Camera cables run up the outside of a floor scrubber's tank, and this cover hides and protects them; it must come off by hand and go back on without screws. It holds on a rail fixed to the flat tank face, 170 mm long and 41.6 wide over two side lips whose undersides are 2.05 off the face, with 39.6 between the flanks below them. The flat face ends 94 below the rail's middle, and from there down the body falls back from the face's plane by 7 degrees. Measured from the rail's middle, the cables come out of the body through a 34 mm wide notch that starts 130 below, stand up to 20 off the face, and leave upward past 100 above; passers-by and cleaning cloths brush against it, and 100 are needed a year.

Thin walls, a rounded closed end and inward hooks in one piece would need a mould with moving cores, which 100 a year don't repay. Printed in black nylon powder, the cover needs no tool, and PA12 is tough enough for the walls to spring.

It is a trough 46 mm wide and 30 deep with 2 mm walls, so its roof clears the cables by 8 mm. It runs from 138 mm below the rail's middle to 102 above. The lower end is rounded shut over the notch, the upper end is open for the cables, and 17 mm radii keep cloths from catching on its sides. A rim that is flat throughout would stand 5.4 mm off the body at the lower end (44 x tan 7°), and a cloth could catch under it. So below the tank's face the rim follows the body at 1 mm, which deepens the end wall by 4.4 mm.

A barb along each inner wall, 170 mm long, snaps 0.6 mm under the rail's lip. With its upper face 2 mm off the tank, it would have only 0.05 of play below the lip, while powder printing scatters by some 0.2, so many covers wouldn't snap in. So that face lies 1.6 mm off the tank, and the lower edge of the barb's tip 1 mm, which leaves 0.45 of play and keeps the tip 0.6 thick. Four small blocks stand at the rail's ends with 0.2 mm of play, so the cover can't slide along it.

The model, in build123d:

```python
"""Spine. Covers the camera's cables, and snaps over the rail. The tank's face is z = 0; y runs up it, and the rail's middle lies at y = 900."""

import math
from build123d import *

SIDES = (-1, 1)
CUT, KEEP = Mode.SUBTRACT, Mode.INTERSECT
FAR = 900  # reach of a through cut


def grid(dx, dy, x=0, y=0):
    return [(x + i * dx / 2, y + j * dy / 2) for i in SIDES for j in SIDES]


SPINE_W = 46
SPINE_DEPTH = 30
SPINE_T = 2
SPINE_Z = (762, 1002)
RAIL_Z = (815, 985)
BARB = 0.8
FACE_END = 806  # below this the body falls back from the tank's face
BODY_FALL = 7  # degrees
RIM_GAP = 1  # between the rim and the body there


def rounded_edges(corners, inset=0.0, closed=True):
    """Lines and tangent arcs through corners (x, y, radius), moved to their left by inset."""
    points, stops = [Vector(*c[:2]) for c in corners], []
    for k, (p, corner) in enumerate(zip(points, corners)):
        come, go = (p - points[k - 1]).normalized(), (points[(k + 1) % len(points)] - p).normalized()
        if not closed:
            come, go = go if k == 0 else come, come if k == len(points) - 1 else go
        turn = math.atan2(come.cross(go).Z, come.dot(go))
        left = Vector(0, 0, 1).cross(come + go).normalized()
        p += left * (inset / math.cos(turn / 2))
        radius = corner[2] - math.copysign(1, turn) * inset if len(corner) > 2 else 0
        if radius > 0:
            reach, rise = radius * abs(math.tan(turn / 2)), math.copysign(radius / math.cos(turn / 2) - radius, turn)
            stops.append((p - come * reach, p + left * rise, p + go * reach))
        else:
            stops.append((p,))
    edges = []
    for k, stop in enumerate(stops):
        if len(stop) == 3:
            edges.append(Edge.make_three_point_arc(*stop))
        if closed or k < len(stops) - 1:
            edges.append(Edge.make_line(stop[-1], stops[(k + 1) % len(stops)][0]))
    return edges


def outline(corners, inset=0.0):
    """The face inside anticlockwise corners."""
    return Face(Wire(rounded_edges(corners, inset)))


def crosswise(y):
    """A plane whose sketch axes are x and z; it faces -y."""
    return Plane.XZ.offset(-y)


def block(x0, x1, y0, y1, z0, z1, radius=0, grow=0.0):
    """A box between limits, with all edges rounded."""
    box = Solid.make_box(x1 - x0 + 2 * grow, y1 - y0 + 2 * grow, z1 - z0 + 2 * grow, Plane((x0 - grow, y0 - grow, z0 - grow)))
    return box.fillet(radius + grow, box.edges()) if radius else box


SPINE_INNER = SPINE_W / 2 - SPINE_T

shell = (-SPINE_W / 2, SPINE_W / 2, SPINE_Z[0], SPINE_Z[1] + 30, -30, SPINE_DEPTH, 17)
barb = [(SPINE_INNER, 0), (SPINE_INNER + 1, 0), (SPINE_INNER + 1, 1.6), (SPINE_INNER - BARB, 1.6), (SPINE_INNER - BARB, 1)]  # 0.45 of play under the lip
fall = math.tan(math.radians(BODY_FALL))
side = [(0, RIM_GAP - FACE_END * fall), (FACE_END - RIM_GAP / fall, 0), (SPINE_Z[1], 0), (SPINE_Z[1], FAR), (0, FAR)]  # y and z; its lower edge is the rim
with BuildPart() as spine:
    add(block(*shell))
    add(block(*shell, -SPINE_T), mode=CUT)
    extrude(Plane.YZ * outline(side), SPINE_W, both=True, mode=KEEP)
    mirror(extrude(crosswise(RAIL_Z[1]) * outline(barb), RAIL_Z[1] - RAIL_Z[0]), Plane.YZ)
    with Locations(grid(2 * SPINE_INNER - 2, RAIL_Z[1] - RAIL_Z[0] + 4.4, y=sum(RAIL_Z) / 2)):  # stops at the rail's ends
        Box(4, 4, 4, align=(Align.CENTER, Align.CENTER, Align.MIN))

result = spine.part
```
